A robot carries steel racks of 1,000 kg on this plate, which lies on its turntable. Datum: the turntable's axis and the top of the spacer below.

- Spacer: 450 mm across, with twelve M8 screws on a 388 mm circle, the first at 15°, and 6 mm dowels at (±194, 0) standing up 8 mm. Their distance scatters by ±0.45 mm.
- The rack rests on four rubber pads, 130 by 150 mm, centred at (±240, ±345). On an uneven rack two diagonal pads may take it all, 4.9 kN each.
- A camera below looks up through the middle and needs 70 mm clear, behind a pane 83 mm across and 3 mm thick.
- Nothing but the pads may touch the rack.
- Room: 800 mm across, 1,000 mm lengthwise, 19 mm high.
- Weight counts, as the lift carries it.
- Dry halls; 200 a year.

The pads stand well outside the spacer, so this plate works as four arms. I take 15 mm of 6061, 670 by 900 mm, which reaches past the pads on all sides.

Metal between the arms does little, so I pocket it from below to 5 mm: front and rear, at both sides, and in a ring round the camera. That takes the plate from 24 to 18 kg and leaves the top flat. The narrowest place of an arm is between two pocket corners, 141 mm wide and 108 mm from the pad's centre: 4.9 kN × 108 / 5,290 mm³ = 100 MPa, under half of what 6061-T6 yields at.

The screw heads sit 9 mm deep and the pane 1 mm below the top, so only the pads meet the rack. One dowel has a round hole and the other a slot for the scatter. The outline is laser-cut; pockets and seats are routed.

The part in CadQuery (millimetres):

```python
"""Load plate."""

import cadquery as cq

RING_INNER_PCD = 388
RING_BOLTS = 12
TABLE_T = 15
TABLE_W = 670
TABLE_R = 60
TABLE_L, TABLE_SINK, EYE_D, EYE_PANE_D, EYE_PANE_T = 900, 9, 70, 84, 3
TABLE_POCKETS, TABLE_HOLLOW, POCKET_DEPTH = [(-150, 150, 275, 432, 20), (250, 318, -200, 200, 20)], (55, 172), 10  # from below, between the four arms that carry the pads
DOWEL_D = 6
DOWEL_SLOT_L, DOWEL_SLOT_W = DOWEL_D + 2, DOWEL_D + 0.04  # of two dowels the first places a piece; the second, in a slot that points at the first, only clocks it
CLEAR = {3: 3.4, 4: 4.5, 5: 5.5, 6: 6.6, 8: 9, 10: 11}  # ISO 273

TABLE_DOWELS = [(RING_INNER_PCD / 2, 0), (-RING_INNER_PCD / 2, 0)]


def make_load_plate():
    top = (0, 0, TABLE_T)
    plate = (
        cq.Workplane("XY")
        .rect(TABLE_W, TABLE_L)
        .extrude(TABLE_T)
        .edges("|Z")
        .fillet(TABLE_R)
        .faces(">Z")
        .workplane(origin=top)
        .pushPoints(TABLE_DOWELS[:1])
        .hole(DOWEL_D)
        .faces(">Z")
        .workplane(origin=top)
        .pushPoints(TABLE_DOWELS[1:])
        .slot2D(DOWEL_SLOT_L, DOWEL_SLOT_W)
        .cutThruAll()
    )

    plate = plate.cut(cq.Workplane("XY").circle(TABLE_HOLLOW[1]).circle(TABLE_HOLLOW[0]).extrude(POCKET_DEPTH))
    for x0, x1, y0, y1, r in TABLE_POCKETS:
        x, y = (x0 + x1) / 2, (y0 + y1) / 2
        pockets = (
            cq.Workplane("XY")
            .pushPoints([(x, y), (-x, -y)])
            .rect(x1 - x0, y1 - y0)
            .extrude(POCKET_DEPTH)
            .edges("|Z")
            .fillet(r)
        )
        plate = plate.cut(pockets)

    return (
        plate.faces(">Z")
        .workplane(origin=top)
        .polarArray(RING_INNER_PCD / 2, 180 / RING_BOLTS, 360, RING_BOLTS)
        .cboreHole(CLEAR[8], 15, TABLE_SINK)
        .faces(">Z")
        .workplane(origin=top)
        .cboreHole(EYE_D, EYE_PANE_D, EYE_PANE_T + 1)  # the rack camera looks through here
    )


result = make_load_plate()
```
